We need the lower end of a vacuum vessel. It closes a ceramic ring from below and carries the fixed electrode. Datum: the ceramic's ground end face. The ceramic is 85 mm outside and 74 mm in the bore, with 0.25 mm chamfers. The underside of the vessel's floor lies 15.5 mm below, where a foot is fixed. On the floor inside lies a flat electrode plate, 66 mm across, whose 20 mm boss goes down through the middle. The floor must be parallel to the ceramic, or the electrodes, 0.3 mm apart, will not mesh. A moving electrode, 58 mm across and at full voltage, dips inside to 9.5 mm below the datum; keep 3 mm from it. There is 1 bar outside and vacuum inside. The part carries 63 A, and sees furnace brazing and a 450 °C bake. Build rate: 2,000 a year.

A cup drawn from 1.5 mm oxygen-free copper gives wall, floor and sealing rim in one leakproof piece. It is 73 mm outside and 70 mm inside, which keeps nearly 6 mm from the moving electrode.

The rim turns out into a flare 84.5 mm across, with a 2 mm outside radius for drawing. A press doesn't leave it flat enough, so the lathe faces 0.4 mm off, parallel to the floor. The remaining 1.1 mm lies on the ceramic over a land 5 mm wide. Copper shrinks more than alumina as the braze cools, and a thin, soft flare can give where a thick ring would load the ceramic.

The inner floor corner has a 1.5 mm radius, so the floor is flat over 67 mm and takes the 66 mm plate. The 20.1 mm hole is pierced, and centres on the boss.

The model, in CadQuery:

```python
"""Lower cup, upside down: z = 0 is the flare's face on the ceramic, and z rises towards the floor."""

import cadquery as cq

CUP_D, CUP_H, CUP_BEND = 73, 15.5, 1.5
FLARE_D, FLARE_R = 84.5, 2
WALL = 1.5
FACED = 0.4  # turned off the flare, so that it is flat and parallel to the floor
BOSS_HOLE = 20.1


def boss(d, z0, z1):
    """A cylinder on the axis of the part being built."""
    return cq.Workplane("XY", origin=(0, 0, z0)).circle(d / 2).extrude(z1 - z0)


def rim(d, z):
    """Picks the round edge at this diameter and height."""
    return lambda edge: (
        edge.geomType() == "CIRCLE"
        and abs(2 * edge.radius() - d) < 1e-4
        and abs(edge.Center().z - z) < 1e-4
    )


inner = CUP_D - 2 * WALL
cup = (
    boss(CUP_D, -FACED, CUP_H)
    .union(boss(FLARE_D, -FACED, WALL - FACED))
    .cut(boss(inner, -FACED, CUP_H - WALL))
)
cup = cup.edges().filter(rim(CUP_D, WALL - FACED)).fillet(FLARE_R)
cup = cup.edges().filter(rim(inner, -FACED)).fillet(FLARE_R + WALL)
cup = cup.edges().filter(rim(inner, CUP_H - WALL)).fillet(CUP_BEND)
cup = cup.edges().filter(rim(CUP_D, CUP_H)).fillet(CUP_BEND + WALL)
cup = cup.cut(boss(FLARE_D + 2, -FACED - 1, 0))

result = cup.cut(boss(BOSS_HOLE, 0, CUP_H))
```
